The deck is the floor for a small robot's electronics. Positions are in mm from its centre, x rearward and y to the right.

- Frame: four rails round an opening of 310 x 200, with slots 6.2 wide and 6.2 deep facing inward. The deck is held by its edges.
- M3 screws from below for the cover at (41 ± 91.9, ± 58.9), and for the converter at (63.5, -42) and (120.5, -42).
- M3 screws for three boards at (-3 ± 34, 41 ± 23), (103 ± 34, 18 ± 29) and (20 ± 38, -6 ± 14).
- Battery, 78 x 38, centred on (8, -48), under two straps 16 wide and 1.5 thick, 40 apart, which pass beneath the deck.
- Four leads go down at (50, 28) through a grommet for a 16 hole.
- Load: about 10 N, spread out. Two a year, indoors.

A flat plate with slots and no bends suits the laser, and at two a year it needs no tooling. Plywood is light, insulates under the boards and is stiff enough. Even with the 10 N at mid-span, 3 mm sees 10 x 200 / 4 = 500 N mm on a section modulus of 310 x 3² / 6 = 465 mm³, about 1 MPa.

The plate is 318 x 208 mm, so it laps 4 mm into each slot and leaves about 2 mm to the slot's floor. The slot is 3.2 mm wider than the plate, which leaves room for a rubber wedge along the long edges to stop rattle.

Eighteen holes of 3.4 mm pass the M3 screws. Four slots, 16.8 x 3 mm, let the straps through along the battery's long sides. The lead hole is 16 mm for the grommet.

The model, in OpenSCAD:

```openscad
// Deck.

$fn = 96;

FRAME_W = 240;
RAIL = 20;  // slotted profile 20 x 20, slot 6
CROSS_PITCH = 330;
CROSS_L = FRAME_W - 2 * RAIL;
DECK_T = 3;
DECK_LAP = 4;  // the deck's edges lie in the rails' slots
DECK_L = CROSS_PITCH - RAIL + 2 * DECK_LAP;
DECK_W = CROSS_L + 2 * DECK_LAP;
DECK_CORNER = 2;
LEAD_HOLE_AT = [50, 28];  // the servo leads go down here
LEAD_HOLE_D = 16;
M3_CLEAR = 3.4;
BOX_X = 41;
BOX_L = 220;
BOX_W = 154;
BOX_R = 32;
BOX_WALL = 1.4;
BOX_TAPER = 6;  // a side, narrower at the deck
POST_D = 10;
POST_OFF = (BOX_R - BOX_TAPER - BOX_WALL - POST_D / 2) * sqrt(0.5);
POST_PITCH = [BOX_L - 2 * BOX_R + 2 * POST_OFF, BOX_W - 2 * BOX_R + 2 * POST_OFF];
BATTERY = [78, 38, 40];
BATTERY_AT = [8, -48];  // along the left wall, with nothing over it: it lifts straight out to be charged
STRAP_T = 1.5;
STRAP_PITCH = 40;
STRAP_SLOT = [16.8, 3];
CONVERTER_AT = [92, -42];
CONVERTER_PITCH = 57;
BOARD_EDGE = 4;
BOARDS = [  // size, place
    [[76, 54], [-3, 41]],   // Control board
    [[76, 66], [103, 18]],  // Power board
    [[84, 36], [20, -6]],   // Servo board
];

function grid(pitch, centre = [0, 0]) =
    [for (i = [-1, 1], j = [-1, 1]) centre + [i * pitch[0] / 2, j * pitch[1] / 2]];

function board_holes(board) =
    grid([for (side = board[0]) side - 2 * BOARD_EDGE], board[1]);

CONVERTER_HOLES = [for (side = [-1, 1]) CONVERTER_AT + [side * CONVERTER_PITCH / 2, 0]];
DECK_HOLES = concat(
    grid(POST_PITCH, [BOX_X, 0]),
    CONVERTER_HOLES,
    [for (board = BOARDS, p = board_holes(board)) p]
);
STRAP_SLOTS = grid([STRAP_PITCH, BATTERY[1] + STRAP_T], BATTERY_AT);

module rounded_rectangle(size, r) {
    offset(r = r)
        square([size[0] - 2 * r, size[1] - 2 * r], center = true);
}

module slot(size) {
    hull()
        for (side = [-1, 1])
            translate([side * (size[0] - size[1]) / 2, 0])
                circle(d = size[1]);
}

module deck() {
    linear_extrude(height = DECK_T)
        difference() {
            rounded_rectangle([DECK_L, DECK_W], DECK_CORNER);
            for (p = DECK_HOLES)
                translate(p)
                    circle(d = M3_CLEAR);
            translate(LEAD_HOLE_AT)
                circle(d = LEAD_HOLE_D);
            for (p = STRAP_SLOTS)
                translate(p)
                    slot(STRAP_SLOT);
        }
}

deck();
```
